- Back half of the insulating case of an 80 A three-pole breaker. It holds all the live parts, also while 25 kA arcs burn inside.
- Datum: panel face, case centre; x toward the line end, z up. Poles at y 0 and ±30 mm.
- Panel: four M4 socket or cheese-head screws on 30 x 129 mm.
- Cover: 150 x 91 mm, seam at z 41.
- M8 terminals: x ±66, undersides z 21, nuts 13 mm across flats, lugs 17 mm wide.
- Crossbar journals: 11 mm, x -4.5, z 13. Trip bar: 6 mm, x -38.5, z 41.
- Arc chutes: 23.6 x 18.4 mm, centred on x 34, standing on z 7.5.
- Live M3 screws from behind: x ±56.3 and -39.7 at each pole; x -28 and -16 at y ±6.9.
- Between poles: 8 mm clearance, 12.5 mm creepage.
- 100,000 a year.

Arcs burn inside, so the base is BMC, a thermoset that does not melt near them. It is compression moulded and parted at the seam.

The walls between poles are 2 mm thick at the seam and thicken downward. They also carry the bearings: slots 11.2 mm wide for the crossbar and half-bores of 6.2 mm for the trip bar. Both are open upward, so the bars drop in.

The terminal bays are 17.6 mm wide at lug height and clear the 17 mm palms. Hexagonal pockets, 13.2 mm across flats at the bottom, stop the nuts turning.

Live screw heads must stay off the panel. Frame and heater screws seat at z 5.7, so a 2.4 mm head ends 3.3 mm up, with room for insulation over it. Those at the terminals seat at z 11.4, which leaves 9 mm. Panel screws seat at z 20 in 7.3 mm bores, which clear a 7 mm M4 socket head.

The model, in build123d:

```python
"""Base."""

from math import cos, radians, sin, tan
from build123d import *

LENGTH, WIDTH = 150, 91
END, SIDE = LENGTH / 2, WIDTH / 2
SEAM = 41
REBATE_X, REBATE_Y = 71, 44
PITCH = 30
POLES = (-PITCH, 0, PITCH)
BAY_X, BAY_HALF, BAY_FLOOR = 58.4, 9, 23
MOUNT_X, MOUNT_Y, MOUNT_D, MOUNT_BORE = 64.5, 15, 4.5, 7.7  # panel face: M4 screws on 30 x 129
GROOVE_Y = 16.4  # dovetails for phase barriers
BORE_SCREWS = ((50, 15), (-53.3, 15))
POCKET_SCREW = (50.3, 41)
BLANK_X, BLANK_W, BLANK_H, PANEL_W, PANEL_Y = 3.7, 18, 9, 51, 44.9
SHEET_HALF = 42.5
SHEET_GAP = 0.3
RECESS = 1
BACK_PAD_X, BACK_PADS = (9, 42), ((-10, 10), (19.6, 37.2))
DRAFT = 0.6
FLOOR = 7.5
PIT = 3
LAP = 6
ROOM_HALF, POLE_WALL, ROOM_SIDE, DUCT_HALF = 14.3, 2, 41.8, 8.1
ROOMS = ((-ROOM_HALF, ROOM_HALF), (ROOM_HALF + POLE_WALL, ROOM_SIDE))
TRIP_ROOM = (-48, -34.4)
WORKS_ROOM = (-32.2, 19.9)
CHUTE_ROOM = (21.7, 46.3)
INNER_END = 51.7
SPIGOT_D, SPIGOT_H = 5.6, 7  # sleeves the line end's cover screws across the seam
TERMINAL_X = 66
PAD_Z = 21
STRAP_R = 2
STRAP_DROP = 15
PAD_SCREW_X = 56.3
HEATER_X = -46.7
HEATER_SCREW = 7
SHAFT = (-4.5, 13)
OPENING = 32
BAR = (-38.5, SEAM)
BAR_D = 6
PADDLE = 1.2
FEET_X = (-28, -16)
FOOT_Y = 6.9
NECK_D = 11
HEEL = (-13, -2)
PLAY = 0.1
CHUTE_X = 34
CHUTE_L = 23.6
CHEEK_T = 1
PLATE_HALF = 8.2
BAFFLE_X = 54.2
BAFFLE_Z = 23.7
BAFFLE_W = 19.8
BAFFLE_T = 1.5
FLAP_T = 0.3
BAFFLE_SLOT = (BAFFLE_X - 0.2, BAFFLE_X + BAFFLE_T + FLAP_T + 0.3)


def turn(p, angle, about=(0, 0)):
    x, z, a = p[0] - about[0], p[1] - about[1], radians(angle)
    return about[0] + x * cos(a) + z * sin(a), about[1] - x * sin(a) + z * cos(a)


def plus(p, q, k=1):
    return p[0] + k * q[0], p[1] + k * q[1]


def xyz(p, y=0):
    return p[0], y, p[1]


def oblong(x0, x1, y0, y1, r=0):
    return [(x0, y0, r), (x1, y0, r), (x1, y1, r), (x0, y1, r)]


BACK_SCREWS = [(HEATER_X + HEATER_SCREW, y) for y in POLES] + [(x, y) for y in (-FOOT_Y, FOOT_Y) for x in FEET_X]
PAD_SCREWS = [(x, y) for x in (PAD_SCREW_X, -PAD_SCREW_X) for y in POLES]
M3_SEAT = FLOOR - 1.8
M3_BORE = 6.2
PAD_SEAT = 11.4
CUT = Mode.SUBTRACT


def sketch(corners, holes=()):
    area = sum(a[0] * b[1] - a[1] * b[0] for a, b in zip(corners, [*corners[1:], corners[0]]))
    with BuildSketch() as s:
        Polygon(*[c[:2] for c in corners[::1 if area > 0 else -1]], align=None)
        for x, y, *r in corners:
            if any(r):
                fillet(s.vertices().sort_by_distance((x, y, 0))[0], r[0])
        for x, y, d in holes:
            with Locations((x, y)):
                Circle(d / 2, mode=CUT)
    return s.sketch


def across(corners, width, holes=(), y=0, mode=Mode.ADD):
    """A side view (x, z), extruded both ways from y."""
    return extrude(Plane.XZ.offset(-y) * sketch(corners, holes), width / 2, both=True, mode=mode)


def paired(solid, z0, z1, mode):
    """Stands a moulded feature on z0, toward z1, on both sides of the middle plane."""
    solid = Pos(0, 0, z0) * (solid if z1 > z0 else solid.mirror(Plane.XY))
    add([solid, solid.mirror(Plane.XZ)] if solid.center().Y > 1 else solid, mode=mode)


def drafted(corners, z0, z1, mode=Mode.ADD):
    paired(extrude(sketch(corners), abs(z1 - z0), taper=DRAFT, mode=Mode.PRIVATE), z0, z1, mode)


def block(xs, ys, z0, z1, mode=Mode.ADD, r=0):
    drafted(oblong(*xs, *ys, r), z0, z1, mode)


def cone(x, y, d, z0, z1, mode=CUT):
    h = abs(z1 - z0)
    paired(Pos(x, y) * Solid.make_cone(d / 2, d / 2 - h * tan(radians(DRAFT)), h), z0, z1, mode)


def span(middle, half):
    return middle - half, middle + half


def case_plan(bays):
    quarter = [(BAY_X, BAY_HALF, 3), (END, BAY_HALF, 1.8), (END, PITCH - BAY_HALF, 1.8), (BAY_X, PITCH - BAY_HALF, 3), (BAY_X, PITCH + BAY_HALF, 3),
               (END, PITCH + BAY_HALF, 1.2)] * bays + [(END, REBATE_Y, 1), (REBATE_X, REBATE_Y, 0.3), (REBATE_X, SIDE, 1)]
    return [(sx * x, sy * y, r) for sx, sy in ((1, 1), (-1, 1), (-1, -1), (1, -1)) for x, y, r in quarter[::sx * sy]]


def dovetail(end):
    return [(end * x, GROOVE_Y + y) for x, y in ((END - 4, -2.1), (END + 0.5, -1.2), (END + 0.5, 1.2), (END - 4, 2.1))]


def base_body():
    """The base with all that is formed from its back and sides."""
    with BuildPart() as p:
        drafted(case_plan(False), SEAM, 0)
        block(span(0, END + 1), span(0, SHEET_HALF + SHEET_GAP), 0, RECESS, CUT)
        for ys in BACK_PADS:
            block(BACK_PAD_X, ys, RECESS, 0)
        block(span(BLANK_X, PANEL_W / 2 + 0.4), (PANEL_Y - 0.4, SIDE + 2), 0, SEAM + 1, CUT)
        block((END - 3.4, END + 2), (10.3, 13.4), 0, SEAM - 2, CUT)  # creepage grooves
        for end in (1, -1):
            drafted(dovetail(end), 0, SEAM + 1, CUT)
            cone(end * MOUNT_X, MOUNT_Y, 7.5, 0, 14)
        for x, y in BORE_SCREWS:
            cone(x + (2 if x > 0 else -1), y, 7, 0, 26)  # coring
        for x, y in BACK_SCREWS:
            cone(x, y, M3_BORE, 0, M3_SEAT)
        for x, y in PAD_SCREWS:
            cone(x, y, M3_BORE, 0, PAD_SEAT)
    return p.part


with BuildPart() as p:
    add(base_body())
    for ys in ROOMS:
        block(TRIP_ROOM, ys, SEAM, FLOOR + 8, CUT)
        block(WORKS_ROOM, ys, SEAM, FLOOR, CUT, 0.8)
        block(CHUTE_ROOM, ys, SEAM, FLOOR + 4, CUT, 0.8)
    for y in POLES[1:]:
        block((-INNER_END, 0), span(y, 9.5), SEAM, FLOOR, CUT, 1)
        block((SHAFT[0] - 7, INNER_END), span(y, DUCT_HALF), SEAM, PIT, CUT)
        block(span(CHUTE_X, CHUTE_L / 2 + 0.15), span(y, PLATE_HALF + CHEEK_T + 0.15), FLOOR + 4, FLOOR, CUT)
        block((CHUTE_X, TERMINAL_X - STRAP_DROP + STRAP_R + 0.3), span(y, DUCT_HALF), SEAM, PAD_Z - STRAP_R, CUT)
        block((CHUTE_X, BAFFLE_X + 1), span(y, DUCT_HALF), SEAM, BAY_FLOOR, CUT)
        block(BAFFLE_SLOT, span(y, BAFFLE_W / 2 + 0.3), SEAM, BAFFLE_Z, CUT)
        for end, inner in ((1, BAFFLE_X), (-1, INNER_END - 2)):  # terminal bay, pad seat, nut trap
            block(sorted((end * inner, end * (END + 2))), span(y, BAY_HALF), SEAM, BAY_FLOOR, CUT)
            drafted([(end * x, y + s * v) for s in (1, -1) for x, v in ((INNER_END - 2, 7.7), (72.7, 7.7), (74.4, 6.2), (END + 2, 6.2))[::s]], BAY_FLOOR + 1, PAD_Z, CUT)
            drafted([plus((end * TERMINAL_X, y), turn((0, 7.7), a)) for a in range(0, 360, 60)], PAD_Z, PAD_Z - 7, CUT)
            cone(end * TERMINAL_X, y, 9, PAD_Z, PAD_Z - 15)
    for x, y in PAD_SCREWS:
        cone(x, y, 3.4, PAD_Z, PAD_SEAT - 1)
    for x, y in BACK_SCREWS:
        cone(x, y, 3.4, FLOOR, 0)
    for x in (-MOUNT_X, MOUNT_X):
        cone(x, MOUNT_Y, MOUNT_BORE, SEAM, 20)
        cone(x, MOUNT_Y, MOUNT_D + 0.1, 20, 13)
    for x, y in (*BORE_SCREWS, POCKET_SCREW):
        if x > 0:
            cone(x, y, SPIGOT_D, SEAM, SEAM + SPIGOT_H, Mode.ADD)
            cone(x, y, 3.15, SEAM + SPIGOT_H, SEAM)
        cone(x, y, 2.5, SEAM, SEAM - 11.5)
    # Bearings and stops of crossbar and trip bar
    r = NECK_D / 2 + PLAY
    across([(SHAFT[0] - r - 0.3, SEAM + 1), (SHAFT[0] - r + 0.05, SHAFT[1] - r, r - PLAY), (SHAFT[0] + r - 0.05, SHAFT[1] - r, r - PLAY), (SHAFT[0] + r + 0.3, SEAM + 1)], PITCH + 6, mode=CUT)
    with Locations(xyz(BAR)):
        Cylinder(BAR_D / 2 + PLAY, PITCH + 6, rotation=(90, 0, 0), mode=CUT)
    heel = plus(SHAFT, turn(HEEL, -OPENING))
    block((heel[0] - 4, SHAFT[0]), (16.7, 23), FLOOR, heel[1], CUT)
    block((heel[0] + 1.5, SHAFT[0] + 10), (16.7, 23), FLOOR, PIT, CUT)
    block((TRIP_ROOM[0] - 1, BAR[0] - 4.5), (15, 20), FLOOR + 7, BAR[1] - PADDLE)
    for ys, z in ((ROOMS[0], BAR[1] - 9), ((ROOMS[1][0], 22), BAR[1] - 4)):
        block((TRIP_ROOM[1] - 1, WORKS_ROOM[0] + 2), ys, SEAM, z, CUT)
    block((WORKS_ROOM[1] - 2, CHUTE_ROOM[0] + 2), ROOMS[1], SEAM, SEAM - LAP - 0.3, CUT)  # the cover's laps pass over these ribs
    # Accessory wire exits
    block(span(BLANK_X, BLANK_W / 2 + 4), (ROOM_SIDE - 1.7, ROOM_SIDE + 1), FLOOR - 1, SEAM)
    block(span(BLANK_X, BLANK_W / 2), (ROOM_SIDE - 3, SIDE + 1), SEAM, SEAM - BLANK_H, CUT)
    block(span(BLANK_X, BLANK_W / 2 + 1.8), (PANEL_Y - 2.9, PANEL_Y - 1.3), SEAM, SEAM - BLANK_H, CUT)
    for x in span(BLANK_X, 22.2):
        block(span(x, 1.4), (PANEL_Y - 1.5, SIDE + 1), SEAM, SEAM - 9.5, CUT)

result = p.part
```
